Each leg of a drone's landing gear stands on a long skid. Design the fitting between them, taking the skid's centre line as datum.

- Skid: carbon tube, 10 mm outside, lying on flat ground. It is pushed in lengthwise at assembly and must come out again with one hex key.
- Leg: aluminium tube, 12 mm outside and 10 mm inside, whose end is 12 mm from the datum. It leans 11 degrees from upright across the skid, and the skid is 5.9 degrees off square to it.
- The leg's bore is free for at least 20 mm; the joint there is permanent.
- A hard landing sends 123 N up each leg.
- The fitting must not touch the ground before the skid does.
- 1,600 a year.

Carbon tube should not be drilled, so two jaws clamp it. I turn the blank from 6061-T6 with a 15 mm ball at one end, then mill it.

The ball becomes an eye 9 mm wide with a 10.15 mm bore, both tilted 5.9 degrees to suit the skid. Measured along the leg, the jaws reach 3.5 mm beyond the skid's centre: past its middle, so it cannot drop out. As the leg leans, the lower jaw's corner is 4.85 mm below that centre, just 0.15 mm short of the ground while the legs are unloaded. That is too little: on a leg bent 2 degrees further over, the corner is at 5.03 mm and touches before the skid. The jaws must be cut back to 3 mm (JAW_TIP = -3). The corner is then at 4.42 mm, or 4.60 mm on such a leg, so the skid touches first, and the 8.2 mm mouth still holds it.

One M2.5 screw, 8.5 mm above the skid's centre, draws the jaws shut. They need length to spring, so a 2 mm slit runs 21 mm up. Within the leg, that split neck is only 9.4 mm thick and stays free of the wall. The last 11 mm is solid, 9.8 mm across, and only this end is bonded.

Where it meets the leg's end, the fitting is 12 mm across and flush with the tube.

CAD program (CadQuery, mm):

```python
"""Skid tee. Two jaws that one screw draws shut on the skid. Only the solid end of the spigot, along z, is bonded in the leg, so that the jaws spring over their whole neck."""

import math
import cadquery as cq

M25_HOLE = 2.7
LEAD_IN = 0.5
ARCH_D = 12
ARCH_SPLAY = 6
KNEE_ANGLE = 30
BOW_ANGLE = 49
EYE_D, EYE_W, EYE_BORE, JAW_TIP = 15, 9, 10.15, -3.5
TEE_SHOULDER, TEE_SPIGOT_L, TEE_SPIGOT_D, TEE_NECK_D = 12, 20, 9.8, 9.4
TEE_SLIT, TEE_SLIT_END, TEE_FLAT_Z = 2, 21, 5.5
TEE_SCREW_Z, TEE_SEAT_X, TEE_SEAT_D = 8.5, 4.5, 5


def sin(degrees):
    return math.sin(math.radians(degrees))


SIDES = (-1, 1)
LEG_ANGLE = KNEE_ANGLE + BOW_ANGLE
EYE_TILT = math.degrees(math.asin(sin(ARCH_SPLAY) * sin(LEG_ANGLE)))  # the skid against the square to the leg

eye = cq.Workplane("XY").sphere(EYE_D / 2).cut(
    cq.Workplane("XY", origin=(0, 0, JAW_TIP)).rect(2 * EYE_D, 2 * EYE_D).extrude(-EYE_D)
)
shank = (
    cq.Workplane("XY")
    .circle(ARCH_D / 2)
    .extrude(TEE_SHOULDER)
    .faces(">Z")
    .workplane()
    .circle(TEE_NECK_D / 2)
    .extrude(TEE_SLIT_END - TEE_SHOULDER)
    .faces(">Z")
    .workplane()
    .circle(TEE_SPIGOT_D / 2)
    .extrude(TEE_SHOULDER + TEE_SPIGOT_L - TEE_SLIT_END)
    .faces(">Z")
    .edges()
    .chamfer(LEAD_IN)
)

flats = (
    cq.Workplane("XY", origin=(0, 0, TEE_FLAT_Z))
    .pushPoints([(0, i * (EYE_W + EYE_D) / 2) for i in SIDES])
    .rect(2 * EYE_D, EYE_D)
    .extrude(-2 * EYE_D)
    .rotate((0, 0, 0), (1, 0, 0), EYE_TILT)
)
bore = (
    cq.Workplane("XZ")
    .circle(EYE_BORE / 2)
    .extrude(EYE_D, both=True)
    .rotate((0, 0, 0), (1, 0, 0), EYE_TILT)
)
slit = cq.Workplane("XY").box(TEE_SLIT, 2 * EYE_D, 2 * TEE_SLIT_END)

seat = cq.Workplane("YZ", origin=(TEE_SEAT_X, 0, TEE_SCREW_Z))

tee = (
    eye.union(shank)
    .cut(flats)
    .cut(bore)
    .cut(slit)
    .cut(seat.circle(TEE_SEAT_D / 2).extrude(ARCH_D))
    .cut(seat.circle(M25_HOLE / 2).extrude(-TEE_SEAT_X))
    .cut(seat.circle(2.5 / 2).extrude(-ARCH_D))  # M2.5
)

result = tee
```
